Each corner of the asher's frame stands on a bought levelling foot. We need the piece that joins foot and frame, 96 a year.

Measure from the corner's two outer faces and from the frame's underside. A 25 mm square post ends in the corner, and two 25 mm wide rails run from it along the outer faces. All three have their undersides in one plane and are of 304 stainless tube.

The foot has an M16 stud and a round base of 80 mm, which must stay inside the cabinet's outline. The stud may reach 10 mm above the frame's underside. A lock nut, 24 mm across flats, tightens from below.

The machine weighs 270 kg. On an uneven floor two diagonal feet carry all of it, about 1325 N each. The floor is a cleanroom's and is mopped.

The stud can't stand under the post or the rails, because its tip would strike the tube. I put its axis 48 mm from both outer faces. That is 23 mm inside the rails, and the 80 mm base stays 8 mm within the outline.

The plate is 304, 70 × 70 × 12 mm, laser cut, tapped M16, tumbled and welded under the corner. It reaches 22 mm past the axis, so the lock nut seats fully. Twelve millimetres give the thread six turns.

The foot pushes the overhanging part upward. If one rail alone resists, the moment at its inner edge is 1325 N × 23 mm = 30.5 N m. A section of 70 × 12 mm has a modulus of 1680 mm³, so the stress is 18 MPa.

As the hole is equally far from both outer edges, one plate fits all four corners when turned. Its corners have a 3 mm radius.

CAD program (build123d, mm):

```python
"""Foot plate. The origin is on the stud's axis, at the plate's underside, with z up.
The corner's outer faces are at x = -48 and y = -48, and the frame's underside is at z = 12."""

from functools import cache
from build123d import *

FOOT_PLATE, FOOT_PLATE_T, FOOT_INSET = 70, 12, 48
CUT = Mode.SUBTRACT


def block(x0, x1, y0, y1, z0, z1, mode=Mode.ADD, r=0):
    """A rectangular boss or pocket along z, with corner radius r."""
    with BuildSketch(Plane.XY.offset(z0)) as outline:
        with Locations(((x0 + x1) / 2, (y0 + y1) / 2)):
            RectangleRounded(x1 - x0, y1 - y0, r) if r else Rectangle(x1 - x0, y1 - y0)
    extrude(outline.sketch, z1 - z0, mode=mode)


def boss(d, z0, z1, at=((0, 0),), mode=Mode.ADD):
    """Round bosses from z0 to z1, at points of the XY plane or along the z of places."""
    with Locations(*[(p if isinstance(p, Location) else Pos(*p)) * Pos(0, 0, (z0 + z1) / 2) for p in at]):
        Cylinder(d / 2, z1 - z0, mode=mode)


def bore(d, z0, z1, at=((0, 0),)):
    boss(d, z0, z1, at, CUT)


@cache
def make_foot_plate():
    with BuildPart() as plate:
        block(-FOOT_INSET, FOOT_PLATE - FOOT_INSET, -FOOT_INSET, FOOT_PLATE - FOOT_INSET, 0, FOOT_PLATE_T, r=3)
        bore(16, 0, FOOT_PLATE_T)
    return plate.part


result = make_foot_plate()
```
